- Sets the distance between a control board and the steel front wall it sits behind, so that key switches just touch a flexible film on the wall's outside.
- Datum: inner face of the wall. The wall is 0.8 mm thick, with 0.05 mm of adhesive backing between it and the film.
- Switches: 8 mm tall from the board's front face, 0.25 mm stroke. A button standing 0.15 mm too far back nearly doubles the finger force.
- Each spacer goes over an M3 stud welded to the wall. The stud's foot is a flange 4.5 mm across and 1 mm high, whose height varies with the weld.
- A nut with a 7 mm washer clamps the board against the spacer.
- Dry, warm air.
- Five a product, 100,000 a year.

The length follows from the stack: 8 mm of switch, less 0.8 mm of wall and 0.05 mm of backing, is 7.15 mm. Since 0.15 mm already spoils the key's feel, the length is held within 0.05 mm. Facing and parting aluminium tube on a lathe does that quickly at 100,000 a year.

A 5 mm bore passes over the stud's 4.5 mm flange, so the spacer stands on the wall itself and the weld's height does not count. The outside is 8 mm, which leaves a 1.5 mm wall and a seat slightly wider than the nut's washer. The ends are plain and alike, so it fits either way up.

CAD program (build123d, mm):

```python
"""Panel spacer."""

from build123d import *

UP = (Align.CENTER, Align.CENTER, Align.MIN)
SHEET = 0.8
BACKING_T = 0.05
PANEL_SPACER_D, PANEL_SPACER_BORE, SWITCH_H = 8, 5, 8  # the panel's spacers pass the studs' flanges and stand on the wall
PANEL_STAND = SWITCH_H - SHEET - BACKING_T  # turned to 0.05, so that the buttons just touch the film
outside = PANEL_SPACER_D
bore = PANEL_SPACER_BORE
height = PANEL_STAND

with BuildPart() as piece:
    Cylinder(outside / 2, height, align=UP)
    Hole(bore / 2)

result = piece.part
```
